The float of a pool cleaner swings on this pin, through a boss on the body. Datum: middle of the boss, on the pivot axis.

- Boss: faces at ±21.2 mm; bore 8.8 mm in the middle, widening to 9.2 mm at the faces.
- Two arms: from 21.5 to 27.5 mm on each side, holes 8.8 mm, each with a keyway 2.2 mm wide out to 5.3 mm radius, pointing along the arm. The pin must turn with them.
- One end is closed by a snap cap seated at 27.8 mm. Its fork is 4.6 × 3 mm and 14 mm long, with hooks 5.8 mm across that catch 10.5 mm in.
- Load: the owner's push on the float puts 206 N on each arm, along the arms and in opposite directions.
- Sun, chlorinated water with sand. 40,000 a year.

Acetal turns in wet plastic without grease and doesn't rust. It must be a UV-stabilised grade, as plain acetal chalks and cracks in the sun. The shank is 8.4 mm, with a domed head of 14.4 mm at one end.

Pockets from both sides core the shank down to a 2.4 mm web, so that it cools evenly in the mould. The web makes it stronger one way than the other, so a key 2 mm wide beside the head locks into the arm and keeps the web along the load.

Each arm pushes 3.3 mm outside the boss's face: 206 × 3.3 = 680 N·mm, on about 51 mm³, is 13 MPa. That is low for acetal.

The other end has a socket of 4.8 × 3.2 mm, 14.5 mm deep, with a window across it in which the cap's hooks catch. The pin lies in the mould's parting, and a slide forms the socket.

The part in CadQuery (millimetres):

```python
"""Pivot pin."""

import math
import cadquery as cq

PIN_D = 8.4
ARM_Y = 21.5
ARM_T = 6
KEY_H = 1
PIN_KEY_W = 2
HEAD_D, HEAD_T = 14.4, 4.2
POCKET_L, POCKET_W = 17.5, 4
FORK_W = 4.6
FORK_T = 3
FORK_L = 14
FORK_HOOK = 10.5
FORK_PLAY = 0.25
PIN_END = ARM_Y + ARM_T + 0.3


def pin_head(z, way):
    """The domed head of the pivot pin and of its cap, standing on z."""
    r = HEAD_D / 2
    crown = z + way * HEAD_T
    return (
        cq.Workplane("XZ")
        .moveTo(0, z)
        .lineTo(r - 0.5, z + way * 0.2)
        .lineTo(r, z + way * 0.7)
        .lineTo(r, z + way * 1.7)
        .threePointArc((r - 0.7, crown - way * 1.2), (r - 2.4, crown - way * 0.4))
        .lineTo(0, crown)
        .close()
        .revolve(360, (0, 0, 0), (0, 1, 0))
    )


def fork_socket(past=0):
    """The room in the end of the pin for the fork of the cap."""
    width, thickness = FORK_W + 0.2, FORK_T + 0.2
    height = FORK_L + 0.5 + past
    flare = 2 * height * math.tan(math.radians(0.6))
    return (
        cq.Workplane("XY", origin=(0, 0, PIN_END - FORK_L - 0.5))
        .rect(width, thickness)
        .workplane(offset=height)
        .rect(width + flare, thickness + flare)
        .loft(ruled=True)
    )


def make_pivot_pin():
    pin = (
        cq.Workplane("XY", origin=(0, 0, -PIN_END - 1))
        .circle(PIN_D / 2)
        .extrude(2 * PIN_END + 1)
        .faces(">Z")
        .chamfer(0.5)
        .union(pin_head(-PIN_END, -1))
    )
    # key, by which it turns with the arms, so that its web always lies along them
    key = cq.Workplane("XY").box(PIN_KEY_W, 2 * KEY_H, 5).translate((0, PIN_D / 2, 2 - PIN_END))
    pin = pin.union(key)
    # socket and window for the fork of the cap
    window = (
        cq.Workplane("XY", origin=(0, 0, PIN_END - FORK_L - 0.5))
        .box(PIN_D, FORK_T + 0.2, FORK_L - FORK_HOOK + FORK_PLAY + 0.5, centered=(True, True, False))
    )
    pin = pin.cut(fork_socket(1)).cut(window)
    # pockets that core out the shank
    pockets = (
        cq.Workplane("YZ")
        .workplane(offset=1.2)
        .pushPoints([(0, POCKET_L / 2 + 0.2 - PIN_END), (0, POCKET_L * 1.5 + 2 - PIN_END)])
        .slot2D(POCKET_L, POCKET_W, 90)
        .extrude(PIN_D / 2, taper=-2)
    )
    return pin.cut(pockets).cut(pockets.mirror("YZ"))


result = make_pivot_pin()
```
